In a servo motor's stator, each coil turns round the end of its tooth. An insulator is needed there, at both ends of twelve teeth. Datum: the stack's end face and the motor's axis.

- The tooth is 10 mm wide, from radius 37.5 to 50.5 mm. Slot film 0.25 mm thick stands 3 mm out along both flanks.
- The stack has a 2.2 mm hole behind each tooth, at radius 53.5 mm.
- The coil builds up 3.4 mm at its inner end and 6.8 mm at its outer end, and must not slide off.
- A needle 2.2 mm across winds between neighbours 30 degrees apart.
- At the rear, a 2 mm circuit board with 2.2 mm holes at the same radius rests 14 mm from the stack.
- The rotor passes through a 70 mm bore; the housing starts at radius 56.5 mm.
- 125 °C, 150 °C at trip, and a resin bake. 9,600 a year.

Heat and 9,600 pieces a year point to one mould and PPS with 40% glass. The same cap serves both ends.

Its foot is 3.5 mm high and as wide as the tooth, so the slot film laps it. Above, the saddle widens to 10.5 mm, flush with the film, and its upper edges are rounded by 2 mm for the wire. A pocket in the foot avoids a thick lump of plastic.

Two cheeks hold the coil. The inner one is 7.5 mm high and the outer one 10.5 mm, each above the coil beside it. The outer cheek also sets the board's height: 3.5 + 10.5 = 14 mm. It is 24 mm wide with rounded corners, which leaves about 3.1 mm to the next cap for the needle.

A post behind the outer cheek carries a 2 mm peg at each end. One enters the stack by 3 mm; the other passes through the board. Walls have 1 degree of draft.

CAD program (CadQuery, mm):

```python
"""End cap. The motor's axis is the z axis, and x points outward along the tooth.

z = 0 is the top of the foot, 3.5 mm out from the stack's end face; z points away from the stack.
"""

import cadquery as cq

EDGE = 0.4
TOOTH_W, SHOE_AT, YOKE_AT = 10, 37.5, 50.5
PEG_R = 53.5
PEG_D = 2
PEG_L = 3
LINER_T = 0.25
FOOT_H, FOOT_POCKET = 3.5, (10, 6)
SADDLE_H, SADDLE_R = 2.5, 2
CHEEK_H, INNER_CHEEK_H, CHEEK_T, INNER_CHEEK_W, OUTER_CHEEK_W = 10.5, 7.5, 1.8, 14, 24
POST_D, DRAFT, CAP_FILLET = 3.4, 1, 0.5
COIL_FROM, COIL_TO, COIL_CORE_W = SHOE_AT + LINER_T, YOKE_AT - LINER_T, TOOTH_W + 2 * LINER_T


def with_post(length, width):
    """A pad that ends at the back of the outer cheek, and the post behind it."""
    back = COIL_TO + CHEEK_T
    front = back - length
    side, post = width / 2, POST_D / 2
    r, f = CHEEK_T / 3, CAP_FILLET
    return (
        cq.Workplane("XY")
        .moveTo(front, side - r)
        .lineTo(front, r - side)
        .tangentArcPoint((r, -r))
        .lineTo(back - r, -side)
        .tangentArcPoint((r, r))
        .lineTo(back, -post - f)
        .tangentArcPoint((f, f))
        .lineTo(PEG_R, -post)
        .tangentArcPoint((0, POST_D))
        .lineTo(back + f, post)
        .tangentArcPoint((-f, f))
        .lineTo(back, side - r)
        .tangentArcPoint((-r, r))
        .lineTo(front + r, side)
        .tangentArcPoint((-r, -r))
        .close()
    )


saddle = (
    cq.Workplane("YZ", origin=(COIL_FROM - CHEEK_T / 2, 0, SADDLE_H / 2))
    .placeSketch(
        cq.Sketch().trapezoid(COIL_CORE_W, SADDLE_H, 90 - DRAFT).vertices(">Y").fillet(SADDLE_R)
    )
    .extrude(COIL_TO - COIL_FROM + CHEEK_T)
)
inner_cheek = (
    cq.Workplane("XY", origin=(COIL_FROM - CHEEK_T / 2, 0, 0))
    .placeSketch(cq.Sketch().rect(CHEEK_T, INNER_CHEEK_W).vertices().fillet(CHEEK_T / 3))
    .extrude(INNER_CHEEK_H, taper=DRAFT)
)
outer_cheek = with_post(CHEEK_T, OUTER_CHEEK_W).extrude(CHEEK_H, taper=DRAFT)

# the corners where the saddle runs into the cheeks
corners = cq.selectors.BoxSelector(
    (COIL_FROM - 0.1, -COIL_CORE_W / 2 - 0.1, -0.1),
    (COIL_FROM + 0.1, COIL_CORE_W / 2 + 0.1, SADDLE_H + 0.1),
    boundingbox=True,
) + cq.selectors.BoxSelector(
    (COIL_TO - 0.1, -COIL_CORE_W / 2 - 0.1, -0.1),
    (COIL_TO + 0.1, COIL_CORE_W / 2 + 0.1, SADDLE_H + 0.1),
    boundingbox=True,
)
cap = saddle.union(inner_cheek).union(outer_cheek).edges(corners).fillet(CAP_FILLET)

foot = with_post(COIL_TO - COIL_FROM + 2 * CHEEK_T, TOOTH_W).extrude(-FOOT_H, taper=DRAFT)
pocket = (
    cq.Workplane("XY", origin=((COIL_FROM + COIL_TO) / 2, 0, -FOOT_H))
    .placeSketch(cq.Sketch().rect(*FOOT_POCKET).vertices().fillet(2 * CAP_FILLET))
    .extrude(FOOT_H, taper=DRAFT)
)
cap = cap.union(foot).cut(pocket)

axis = cq.Workplane("XY", origin=(PEG_R, 0, 0))
board_peg = axis.circle(PEG_D / 2).extrude(CHEEK_H + PEG_L)  # carries the board
stack_peg = axis.circle(PEG_D / 2).extrude(-FOOT_H - PEG_L)  # enters the stack
cap = cap.union(board_peg).union(stack_peg).faces("<Z or >Z").edges().chamfer(EDGE)

result = cap
```
